Installers lay eight wires, 22 to 26 AWG and 0.8 to 1.6 mm over the insulation, into this rear piece of a network jack and drive them home with a 110 or LSA tool. The board is 13.8 wide and 15.2 high, with lugs 9.4 wide in the middle of its upper and lower edges, 17.6 from end to end. Measured from the rear face of this 1.6 mm board, eight forked contacts stand 8.8 high at ±2.95 and ±5.8 across and ±6.5 up, each 2.8 x 0.6 and turned 45°, while solder tails and peg heads rise 0.8 within 6.3 across and 4 up or down of the centre. The housing in front is 16.4 wide and ends 1.6 forwards, save for two tongues, 14 wide and with inner faces ±8.9 up, that reach over the board's edges to 0.1 forwards; it has side notches 12.3 high reaching 4.9 forwards and four ledges at ±6.05 across, inner edges ±8.9 up, whose catching faces lie 5.0 forwards; the joint must bear 50 N rearwards, in V-0 plastic, for 1,000,000 jacks a year.

The joint to the housing has to snap once and then hold, which suits polycarbonate, moulded in a V-0 grade. Four hooks reach forward past the board and overlap the ledges by 0.45 mm. Snapping in strains their roots by 1.5 × 1.11 × 0.45 / 5.2² = 2.8%, once. A 50 N pull also bends them inwards, so their hold is to be tested. They have 0.2 mm of end play for thick boards.

Two rows of five towers form the wire slots. The pointed tower between two slots parts a twisted pair. Slots are 1.1 mm wide at the top, narrowed to 0.79 mm by ribs on the cable's side that grip insulation from 0.8 mm; over about 1.2 mm it is a hard squeeze, and 1.6 mm is still to be tried. Draft brings the ribs to 0.7 mm apart at the floor, where the wire lies. With 0.7 mm at the top they would be 0.61 mm apart there, 0.03 mm less than the copper of 22 AWG, which would jam before it is home. The 0.7 mm leaves only 0.03 mm on each side of 22 AWG copper for its insulation, so this wire must be tried in a machined sample before the mould is cut. The slot floor lies 5.1 mm from the board, so the wire ends well down the fork.

The pockets, 3 x 0.9 mm at 45°, run right through so that steel can form them, and have funnels towards the board. A 1.3 mm recess clears the solder tails. Two slides free the hooks.

The part in FreeCAD (millimetres):

```python
"""Terminal block.

x runs rearwards, with the board's rear face at x = 21.6; y runs across and z up from the board's centre.
"""

from math import cos, degrees, radians, tan
import FreeCAD as App
import Part
from FreeCAD import Vector

DRAFT = 0.5
SLOPE = tan(radians(DRAFT))
WALL = 1.1
PLAY = 0.1
ROOT_R = 0.25
RIM_R = 0.2
WIDTH, REAR = 16.4, 20
CREST = 0.5
LEDGE_X = 16.6
CHEEK_X, CHEEK_H = 16.8, 12.1
BOARD_T = 1.6
BASE_X, BASE_END, BLOCK_H = REAR + BOARD_T, 24.2, 20.4
ROW_IN, ROW_OUT, TIP_X = 4.3, 8.5, 33.1
TIP_L, TIP_BEVEL, TIP_SLANT, TIP_R = 1.2, 0.45, 0.8, 1
SLOT_Y, SLOT_W, SLOT_X = (5.8, 2.95, -2.95, -5.8), 1.1, 26.7
PINCH_W, PINCH_L = 0.79, 0.6  # ribs on the cable's side grip insulation from 0.8 across; draft leaves 0.7 at the floor, to pass 22 AWG copper
RIB_W, RIB_H, FLUTE_W, FLUTE_D, FLUTE_R = 1.4, 0.3, 1.7, 1, 0.6
HOOK_X, HOOK_Y, HOOK_W = 15, 6.05, 1.5
HOOK_Z = 7.8
HOOK_T = 1.05
HOOK_BARB = 0.5
HOOK_END_PLAY = 0.2  # the barbs catch over the thickest board too
RELIEF_W, RELIEF_H, RELIEF_D, RELIEF_R = 13, 9.9, 1.3, 0.5  # room for soldered tails and staked pegs
IDC_Z = 6.5
IDC_LEAN = 45
POCKET_W, POCKET_T, POCKET_R, LEAD_W, LEAD_L = 3, 0.9, 0.3, 1.6, 0.5
ROOM_Y, ROOM_Z, ROOM_T = 1.45, 1.25, 1  # the arms' tips spring in this; its walls back them under thick wire
IDC_PLACES = [(y, z) for z in (IDC_Z, -IDC_Z) for y in SLOT_Y]
ORIGIN, X_AXIS = Vector(0, 0, 0), Vector(1, 0, 0)


def flank(x):
    """Half the width of housing and block at x: both are widest where they meet."""
    return WIDTH / 2 - SLOPE * abs(x - REAR)


def symmetric(*points):
    """An outline from its upper half."""
    return [(u, -v) for u, v in points] + list(points[::-1])


def face(points):
    return Part.Face(Part.makePolygon(points + points[:1]))


def corners(u, v):
    return [(-u, -v), (u, -v), (u, v), (-u, v)]


def drafted(core, start_r, end_r, length):
    """A drafted prism along x: a convex core, anticlockwise in y and z, with a round margin from start_r to end_r.

    A core of two points makes a slot.
    """
    points = [Vector(0, y, z) for y, z in core]
    run = X_AXIS * length
    parts = [face(points).extrude(run)] if len(points) > 2 else []
    for a, b, c in zip(points, points[1:] + points[:1], points[2:] + points[:2]):
        along = (b - a).normalize()
        out = along.cross(X_AXIS)
        margin = [b, b + run, b + run + out * end_r]
        if start_r > 0:
            margin.append(b + out * start_r)
        margin = face(margin)
        parts.append(margin.extrude(a - b))
        parts.append(margin.revolve(b, X_AXIS, degrees(along.getAngle(c - b))))
    return parts[0].multiFuse(parts[1:]).removeSplitter()


bevel_x, lean = TIP_X - TIP_L, SLOPE * (TIP_X - BASE_END)
hook_top, barb_x = HOOK_Z + HOOK_T, LEDGE_X - HOOK_END_PLAY

# Base and cheeks, two rows of round-tipped towers
side = symmetric(
    (CHEEK_X, CHEEK_H / 2), (REAR, CHEEK_H / 2 + SLOPE * (REAR - CHEEK_X)), (REAR, BLOCK_H / 2), (BASE_END, BLOCK_H / 2),
    (BASE_END, ROW_OUT), (bevel_x, ROW_OUT - lean), (TIP_X, ROW_OUT - TIP_SLANT),
    (TIP_X, ROW_IN + TIP_BEVEL), (bevel_x, ROW_IN + lean), (BASE_END, ROW_IN),
)
plan = symmetric(
    (BASE_X, flank(REAR) - WALL), (CHEEK_X, flank(REAR) - WALL + SLOPE * (BASE_X - CHEEK_X)),
    (CHEEK_X, flank(CHEEK_X)), (REAR, flank(REAR)), (bevel_x, flank(bevel_x)), (TIP_X, flank(TIP_X) - TIP_BEVEL),
)
block = face([Vector(x, -WIDTH, z) for x, z in side]).extrude(Vector(0, 2 * WIDTH, 0))
for x, radius in ((BASE_END, ROOT_R), (TIP_X, TIP_R)):
    block = block.makeFillet(
        radius,
        [e for e in block.Edges if abs(e.CenterOfMass.x - x) < PLAY and abs(e.CenterOfMass.y) < PLAY],
    )
block = block.common(face([Vector(x, y, -BLOCK_H) for x, y in plan]).extrude(Vector(0, 0, 2 * BLOCK_H)))
block = block.makeFillet(
    RIM_R,
    [e for e in block.Edges if e.CenterOfMass.x > REAR + PLAY and abs(e.CenterOfMass.y) > WIDTH / 2 - TIP_BEVEL],
)  # rims of the side faces

# Wire slots, narrowed by the ribs that pinch the insulation; their mouths point the tower that parts each pair
for width, low, high in ((PINCH_W, 0, ROW_IN + PINCH_L), (SLOT_W, ROW_IN + PINCH_L, BLOCK_H)):
    outline = symmetric((SLOT_X, width / 2 - SLOPE * (bevel_x - SLOT_X)), (bevel_x, width / 2), (TIP_X, SLOT_W / 2 + TIP_BEVEL))
    slot = face([Vector(u, v, 0) for u, v in outline]).extrude(Vector(0, 0, high - low))
    for y in SLOT_Y:
        for z in (low, -high):
            block = block.cut(slot.translated(Vector(0, y, z)))
block = block.removeSplitter()

# Flute in each middle tower; anvils under the slots and the flute
flute = drafted(
    corners(FLUTE_W / 2 - FLUTE_R, FLUTE_D - FLUTE_R),
    FLUTE_R, FLUTE_R + SLOPE * (TIP_X - SLOT_X), TIP_X - SLOT_X,
)
for z in (ROW_OUT, -ROW_OUT):
    block = block.cut(flute.translated(Vector(SLOT_X, 0, z)))
    for y, width in [(0, FLUTE_W)] + [(y, RIB_W) for y in SLOT_Y]:
        block = block.fuse(
            Part.makeBox(SLOT_X - BASE_END, width, 2 * RIB_H, Vector(BASE_END, y - width / 2, z - RIB_H))
        )
block = block.removeSplitter()

# Funnelled pockets lead the contacts in, and widen round their arms; room for the tails
pocket = drafted(
    corners(POCKET_W / 2 - POCKET_R, POCKET_T / 2 - POCKET_R),
    POCKET_R + SLOPE * (SLOT_X - BASE_X), POCKET_R, SLOT_X - BASE_X,
).rotated(ORIGIN, X_AXIS, IDC_LEAN)
lead_y = (POCKET_W - LEAD_W) / 2
lead = drafted(
    [(-lead_y, 0), (lead_y, 0)],
    LEAD_W / 2, LEAD_W / 2 - LEAD_L * tan(radians(IDC_LEAN)), LEAD_L,
).rotated(ORIGIN, X_AXIS, IDC_LEAN)
offset = ROOM_T / 2 / cos(radians(IDC_LEAN))
half_room = drafted(
    [(0, -offset), (ROOM_Y, ROOM_Y - offset), (2 * ROOM_Y - offset - ROOM_Z, ROOM_Z), (0, ROOM_Z)],
    0, SLOPE * (TIP_X - SLOT_X), TIP_X - SLOT_X,
)
other_half = half_room.rotated(ORIGIN, X_AXIS, 180)  # the halves meet within the wire slot
for y, z in IDC_PLACES:
    for x, tool in ((BASE_X, pocket), (BASE_X, lead), (SLOT_X, half_room), (SLOT_X, other_half)):
        block = block.cut(tool.translated(Vector(x, y, z)))
relief = Part.makeBox(RELIEF_D, RELIEF_W, RELIEF_H, Vector(BASE_X, -RELIEF_W / 2, -RELIEF_H / 2))
relief = relief.makeFillet(
    RELIEF_R, [e for e in relief.Edges if abs(e.CenterOfMass.x - BASE_X - RELIEF_D / 2) < PLAY]
)
block = block.cut(relief).removeSplitter()

# Four hooks snap into the housing's windows
hook_side = [
    (HOOK_X, HOOK_Z), (BASE_X, HOOK_Z - SLOPE * (BASE_X - HOOK_X)), (BASE_X, hook_top), (barb_x, hook_top),
    (barb_x, hook_top + HOOK_BARB), (barb_x - CREST, hook_top + HOOK_BARB), (HOOK_X, HOOK_Z + CREST),
]
for y in (HOOK_Y, -HOOK_Y):
    hook = face([Vector(x, y - HOOK_W / 2, z) for x, z in hook_side]).extrude(Vector(0, HOOK_W, 0))
    block = block.fuse(hook).fuse(hook.mirror(ORIGIN, Vector(0, 0, 1)))
block = block.removeSplitter()
block = block.makeFillet(
    ROOT_R,
    [
        e for e in block.Edges
        if abs(e.CenterOfMass.x - BASE_X) + abs(abs(e.CenterOfMass.z) - hook_top) < PLAY
    ],
)  # their roots

result = block
Part.show(result)
```
